A bought axial fan has to be held behind a motor, and come off with its holder as one unit. z runs rearward from the motor hood's flat end.

1. Hood: the flat is a regular octagon, 201 across, with a 170 opening. M4 threads at radius 102.5, under four of its corners, 22.5° either side of top and bottom.
2. Fan: 172 across, 51 long, 1 kg, throat 146, four M4 threads on a 162 circle on the diagonals. It blows forward. A wire guard goes on the outside, under the same screws.
3. Fan lead: 6 across, comes in at z 73, 33° from the top, on the left as seen from the motor's front. It must reach the fan's waist, between rims 6 thick at both its ends.
4. Machine wall at z 140.
5. Knocks from rental crews; 2,500 a year.

The lead fixes the fan's place: z 73 must fall between the fan's rims. With the fan screwed inside the rear wall of a drum 93 long, its waist spans z 46.5 to 85.5.

The drum is drawn from 1.5 DC01. A seamless cup stands knocks better than a rolled and welded one. Its blank is about 1.8 times its diameter, so it is drawn in two steps.

It is 186 outside, which leaves 5.5 round the fan. The rear opening is 148, just over the throat. The front rim is 200 across, to stay on the hood's flat, and four 14 mm lobes reach out to the screws at the corners. All eight screw holes are 4.5. A 10 mm hole takes a grommet for the lead.

CAD program (FreeCAD, mm):

```python
"""Fan drum."""

import math
import FreeCAD as App
import Part
from FreeCAD import Vector

CLEAR = {3: 3.4, 4: 4.5, 5: 5.5, 6: 6.6, 8: 9.0}
SKIN_T = 1.5
HOOD_AT = 225
HOOD_LEN = 75
DRUM_D, DRUM_LEN, DRUM_R, DRUM_RIM_D, DRUM_OPENING = 186, 93, 4.5, 200, 148
DRUM_CIRCLE, DRUM_LOBE_D, DRUM_ANGLES = 205, 14, (67.5, 112.5, 247.5, 292.5)
DRUM_AT = HOOD_AT + HOOD_LEN
FAN_CIRCLE = 162
FAN_LEAD_TURN = 33
GROMMET_HOLE = 10
BOX_AT = 294
FAN_SOCKET_Y = 48
FAN_PLUG_OUT = 31
FAN_LEAD_AT = BOX_AT + FAN_SOCKET_Y + FAN_PLUG_OUT


def polar(radius, degrees):
    return radius * math.cos(math.radians(degrees)), radius * math.sin(math.radians(degrees))


def four(diameter):
    """Four places on the diagonals of a bolt circle."""
    return [polar(diameter / 2, 45 + 90 * k) for k in range(4)]


def outline(points):
    """A face through corners (x, y), or (x, y, radius) where one is rounded."""
    corners = [Vector(p[0], p[1], 0) for p in points]
    runs = []
    for k, p in enumerate(points):
        here = corners[k]
        if len(p) == 2:
            runs.append([here])
            continue
        radius = p[2]
        back = (corners[k - 1] - here).normalize()
        ahead = (corners[(k + 1) % len(corners)] - here).normalize()
        half = back.getAngle(ahead) / 2
        setback = radius / math.tan(half)
        middle = here + (back + ahead).normalize() * (radius / math.sin(half) - radius)
        runs.append([here + back * setback, middle, here + ahead * setback])
    edges = []
    for k, run in enumerate(runs):
        edges.append(Part.LineSegment(runs[k - 1][-1], run[0]).toShape())
        if len(run) == 3:
            edges.append(Part.Arc(*run).toShape())
    return Part.Face(Part.Wire(edges))


def half_section(points):
    """The face of a round piece, through corners (radius, z)."""
    return outline(points).rotated(Vector(0, 0, 0), Vector(1, 0, 0), 90)


def drum_section(inset, reach):
    """Corners (radius, z) of the drum's outer face (inset 0) or inner face (inset SKIN_T), from the flange's edge to the axis."""
    wall = DRUM_D / 2 - inset
    return [(reach, SKIN_T - inset), (wall, SKIN_T - inset, DRUM_R + inset), (wall, DRUM_LEN - inset, DRUM_R + SKIN_T - inset), (0, DRUM_LEN - inset)]


def rim_outline(fillet):
    """The round rim with its screw lobes, each blended in with a fillet."""
    rim_r, lobe_r, lobe_at = DRUM_RIM_D / 2, DRUM_LOBE_D / 2, DRUM_CIRCLE / 2
    # angle at the axis between a lobe and the centre of its fillet
    centre_at = rim_r + fillet
    turn = math.degrees(math.acos((centre_at ** 2 + lobe_at ** 2 - (lobe_r + fillet) ** 2) / (2 * centre_at * lobe_at)))
    edges = []
    for a, following in zip(DRUM_ANGLES, DRUM_ANGLES[1:] + (DRUM_ANGLES[0] + 360,)):
        lobe = Vector(*polar(lobe_at, a))
        sides = []
        for angle in (a - turn, a + turn):
            centre = Vector(*polar(centre_at, angle))
            on_rim = Vector(*polar(rim_r, angle))
            on_lobe = lobe + (centre - lobe) * (lobe_r / (lobe_r + fillet))
            middle = centre + ((on_rim - centre) + (on_lobe - centre)).normalize() * fillet
            sides.append((on_rim, middle, on_lobe))
        first, last = sides
        edges.append(Part.Arc(*first).toShape())
        edges.append(Part.Arc(first[2], Vector(*polar(lobe_at + lobe_r, a)), last[2]).toShape())
        edges.append(Part.Arc(last[2], last[1], last[0]).toShape())
        edges.append(Part.Arc(last[0], Vector(*polar(rim_r, (a + following) / 2)), Vector(*polar(rim_r, following - turn))).toShape())
    return Part.Face(Part.Wire(edges))


reach = DRUM_CIRCLE / 2 + DRUM_LOBE_D
section = half_section(drum_section(0, reach) + drum_section(SKIN_T, reach)[::-1])
drum = section.revolve(Vector(0, 0, 0), Vector(0, 0, 1), 360)
rim = rim_outline(5).extrude(Vector(0, 0, DRUM_LEN))
drum = drum.common(rim)

holes = [Part.makeCylinder(DRUM_OPENING / 2, DRUM_LEN + 2, Vector(0, 0, -1))]
for x, y in four(FAN_CIRCLE) + [polar(DRUM_CIRCLE / 2, a) for a in DRUM_ANGLES]:
    holes.append(Part.makeCylinder(CLEAR[4] / 2, DRUM_LEN + 2, Vector(x, y, -1)))
for hole in holes:
    drum = drum.cut(hole)
lead_way = Vector(*polar(1, 90 - FAN_LEAD_TURN), 0)
drum = drum.cut(Part.makeCylinder(GROMMET_HOLE / 2, DRUM_D, Vector(0, 0, FAN_LEAD_AT - DRUM_AT), lead_way))

result = drum.removeSplitter()
Part.show(result)
```
